- A short extra hand hold on each side of an exercise bike's handlebar, pointing in toward the display.
- Joined to: a steel tube 28 mm across, whose axis is 219 mm from the bike's centre plane at this point. The hold leaves it 11 degrees off square, so that it runs almost straight across the bike.
- The display's side is 65 mm from the centre plane, and its sloping underside is 86 mm above the axis of the hold's tip, measured square to the slope. Fingers need room to pass it.
- A full hand must fit, about 100 mm.
- Foam 3 mm thick is poured over hold and handlebar together; a plug with a 5.5 mm head closes the free end.
- It may take 400 N down at its tip. Sweat is constant.
- 8,000 a year, two for each bike.

A 28 x 1.5 mm steel tube matches the handlebar, so hand, foam and end plugs find the same diameter everywhere. The tip is 134 mm from the handlebar's axis. That leaves 120 mm clear of the tube for the hand. Sideways, the end plug stops only about 15 mm short of the display, too little for a finger, but the hold passes below it: 86 mm less 17 mm for the radius of tube and foam leaves 69 mm for the fingers.

At the joint, 400 N on a 120 mm arm gives 48 Nm, or 61 MPa on the tube's 785 mm³. Plain S235 is enough here. Bare, it would rust in the sweat, so hold and handlebar are painted after welding, before the foam is poured.

The joined end is coped to the handlebar's curve, with 0.05 mm of clearance and at the 11 degree skew, so the weld has a close seam to follow. The tube starts 5 mm from the handlebar's axis, which cuts off the thin points of the cope.

It is sawn to length, then milled on an angle plate that sets the skew.

CAD program (OpenSCAD, mm):

```openscad
// Inner grip.

$fn = 96;

WALL = 1.5;
BAR_D = 28;
INNER_GRIP_L = 134;
INNER_GRIP_SKEW = 11;

module grip() {
    translate([5, 0, 0])
        rotate([0, 90, 0])
            linear_extrude(height = INNER_GRIP_L - 5)
                difference() {
                    circle(d = BAR_D);
                    circle(r = BAR_D / 2 - WALL);
                }
}

module bar() {
    rotate([0, INNER_GRIP_SKEW, 0])
        cylinder(h = 2 * BAR_D, r = BAR_D / 2 + 0.05, center = true);
}

difference() {
    grip();
    bar();
}
```
